A camera cage tilts on two pivots, and this is the plain one without a motor. Distances run outward along the axis from the cage's clamp.

1. At 0 is the clamp's flat face, with an 8 mm hole on the axis and 4.5 mm holes 8.5 mm to either side.
2. The bearing, 12 x 21 x 5 mm, sits from 19 to 24. It must not creep off.
3. The arm that holds the bearing begins at 17, with an 18 mm hole up to 19.
4. A plug closes the arm at 31.
5. The worst landing puts 115 N across the bearing.

We need 40 a year, for outdoor work.

The load is small: 115 N at 21.5 mm is 2.5 N m at the clamp. So 6061 will do, and the shape follows from the neighbours. It is one turned piece.

A 24 mm body gives the clamp a broad face and holds two M4 threads, 11.2 mm deep. They leave 1.5 mm of metal outside them. A 2 mm pilot of 7.97 mm centres the body in the clamp, so the screws need not.

The body ends at 16, which keeps 1 mm from the arm. From there a 14.5 mm neck passes the arm's hole and forms the bearing's shoulder at 19. The seat has 0.01 mm of interference, and a snap-ring groove just behind the bearing secures it. The end, at 27, stays clear of the plug.

The part in FreeCAD (millimetres):

```python
"""Idler stub."""

import FreeCAD as App
import Part
from FreeCAD import Vector

PITCH = {2.5: 0.45, 3: 0.5, 4: 0.7, 6: 1.0, 7: 0.75, 8: 1.0}
BOND = 0.03  # play of a bonded or piloted round seat
BEARING_6801 = (12, 21, 5)
SNAP_RING, RING_PLAY = {12: (11.4, 1.3, 1), 25: (24.2, 1.5, 1.2), 37: (38, 2.3, 1.5)}, 0.1  # SW 12, SW 25 and SB 37: groove, width, thickness
TIGHT = 0.01  # interference of a bearing's seat
SHAFT_THREAD = 11.2
BEAM_L = 276
POST_X = 111
GRIP_SIZE = (30, 62, 10)
GRIP_SCREW_X = 8.5
GRIP_PILOT_D = 8
HUB_FACE_X = POST_X + GRIP_SIZE[2]  # the side arms' z counts outward from here
SIDE_IN = BEAM_L / 2 - HUB_FACE_X
IDLER_BEARING_Z = SIDE_IN + 2
STUB_D = 24
STUB_BODY = 16
UP = Vector(0, 0, 1)


def drilled(shape, at, along, d, depth, point=False):
    """The shape with a round hole; with point, it ends in the drill's cone."""
    shape = shape.cut(Part.makeCylinder(d / 2, depth, at, along))
    if point:
        shape = shape.cut(Part.makeCone(d / 2, 0, 0.3 * d, at + along * depth, along))
    return shape


def tapped(shape, at, along, d, depth):
    """A blind thread, drilled three pitches deeper."""
    shape = drilled(shape, at, along, d, depth)
    return drilled(shape, at, along, round(d - PITCH[d], 2), depth + 3 * PITCH[d], point=True)


def section(*corners):
    """Half the section of a round piece, as (diameter, z) corners."""
    points = [Vector(d / 2, 0, z) for d, z in corners]
    return Part.Face(Part.makePolygon(points + points[:1]))


def make_ring(outer, inner, height, z=0):
    """A plain ring or tube along z."""
    base = Vector(0, 0, z)
    return Part.makeCylinder(outer / 2, height, base).cut(Part.makeCylinder(inner / 2, height, base))


def ring_groove(d):
    """Diameter and width of the groove for a snap ring."""
    return SNAP_RING[d][0], SNAP_RING[d][2] + RING_PLAY


GRIP_PILOT = [(GRIP_PILOT_D - 0.6, -2), (GRIP_PILOT_D - BOND, -1.7), (GRIP_PILOT_D - BOND, 0)]
STUB_RING_Z = IDLER_BEARING_Z + BEARING_6801[2]
STUB_OUTSIDE = [*GRIP_PILOT, (STUB_D, 0), (STUB_D, STUB_BODY - 0.5), (STUB_D - 1, STUB_BODY), (14.5, STUB_BODY), (14.5, IDLER_BEARING_Z), (BEARING_6801[0] + TIGHT, IDLER_BEARING_Z),
                (BEARING_6801[0] + TIGHT, STUB_RING_Z + 2.5), (BEARING_6801[0] - 1, STUB_RING_Z + 3)]

profile = section(*STUB_OUTSIDE, (0, STUB_OUTSIDE[-1][1]), (0, GRIP_PILOT[0][1]))
stub = profile.revolve(Vector(0, 0, 0), UP, 360)
stub = stub.cut(make_ring(STUB_D, *ring_groove(BEARING_6801[0]), STUB_RING_Z))
for x in (-GRIP_SCREW_X, GRIP_SCREW_X):
    stub = tapped(stub, Vector(x, 0, 0), UP, 4, SHAFT_THREAD)

result = stub
Part.show(result)
```
